A track wheel of our robot turns on two 6001 bearings (12 x 28 x 8 mm), and we need the fixed axle that carries them. Datum is the wheel's middle plane. The bearings fill 32 to 40 mm on each side of it, in a hub with a 23 mm bore.

Inboard, a 12 mm long collar lies between bearing and hull wall. The wall fills 52 to 55 mm, and behind it is a loose block, 55 to 75 mm, with an M10 x 1.5 thread right through. Screwing the axle in must clamp the wall between block and collar. Outboard, a spacer reaches to 55 mm, where a 13 mm thick block with a 10 mm bore begins; a set screw holds the axle there. The only access for a tool is through that bore.

Each bearing may press across the axle with 1,020 N. It works outdoors, in dirt. 400 a year.

The access decides the shape: the axle has to be its own bolt. Its inner end is an M10 stud, and its outer end has a 5 mm hexagon socket, 7 mm deep, inside the 10 mm journal.

It is turned from C45. The middle is 15 mm, which leaves shoulders for the bearings at 32 mm and passes through the hub. From the outer bearing's centre to the middle of the outer journal is 25 mm, so 1,020 N gives 25.5 N m, and 150 MPa in the 12 mm seat. C45 yields at about 340.

The inner seat ends at 54.5 mm, half a millimetre short of the block. Otherwise the axle would bottom on the block and leave the wall loose. Behind it is a 7.7 mm thread relief. Tightened with 15 N m, the stud pulls about 7.5 kN, or 161 MPa there.

The outer journal is 9.95 mm, an easy sliding fit. The axle is zinc plated against rust, with seats and thread masked to keep their size.

The part in FreeCAD (millimetres):

```python
"""Axle."""

import math
import FreeCAD as App
import Part
from FreeCAD import Vector

SHEET = 3
TRACK_W = 179
HULL_W = 127
SIDE_W = 2 * TRACK_W - HULL_W
BLOCK_T = 13
CHAIN_W = 217
SPROCKET_T = 4
HUB_HALF = CHAIN_W + SPROCKET_T / 2 - TRACK_W
BEARING_BORE = 12
BEARING_B = 8
AXLE_D, AXLE_END_D, AXLE_PLAY = 15, 10, 0.05
AXLE_HALF = SIDE_W + SHEET - TRACK_W  # to the blocks
AXLE_END = BLOCK_T - 1
STUD_D = 10
STUD_LENGTH = 21
STUD_RELIEF = (7.7, 3)
STUD_GAP = 0.5  # the seat ends short of the inner block, so that the clamp squeezes the wall
AXLE_KEY, AXLE_SOCKET, SOCKET_DRILL = 5, 7, (5.1, 8.5)  # hexagon socket in the outer end, for 15 N m


def turned(profile):
    """A half section (radius, z) revolved about z."""
    points = [Vector(r, 0, z) for r, z in profile]
    section = Part.Face(Part.makePolygon(points + points[:1]))
    return section.revolve(Vector(0, 0, 0), Vector(0, 0, 1), 360)


STUD_START = AXLE_HALF - STUD_GAP + STUD_RELIEF[1]

seat, end, lead = BEARING_BORE / 2, (AXLE_END_D - AXLE_PLAY) / 2, 0.5  # 6001 seats
shoulder, tip, neck, stud_tip = HUB_HALF - BEARING_B, AXLE_HALF + AXLE_END, AXLE_HALF - STUD_GAP, AXLE_HALF + STUD_LENGTH
crest, root, bore, floor = STUD_D / 2, STUD_RELIEF[0] / 2, SOCKET_DRILL[0] / 2, tip - SOCKET_DRILL[1]
seat_to = lambda z: [(AXLE_D / 2, shoulder), (seat, shoulder), (seat, z - lead), (seat - lead, z)]
inner = seat_to(neck) + [(root, neck), (root, STUD_START), (crest, STUD_START), (crest, stud_tip - crest + root), (root, stud_tip), (0, stud_tip)]
outer = seat_to(AXLE_HALF) + [(end, AXLE_HALF), (end, tip - lead), (end - lead, tip), (bore, tip), (bore, floor), (0, floor - bore / math.tan(math.radians(59)))]
axle = turned([(r, -z) for r, z in reversed(inner)] + outer)

corner = AXLE_KEY / 2 / math.cos(math.radians(30))
hexagon = [Vector(corner * math.cos(math.radians(60 * i)), corner * math.sin(math.radians(60 * i)), tip) for i in range(6)]
socket = Part.Face(Part.makePolygon(hexagon + hexagon[:1])).extrude(Vector(0, 0, -AXLE_SOCKET))
axle = axle.cut(socket)

result = axle
Part.show(result)
```
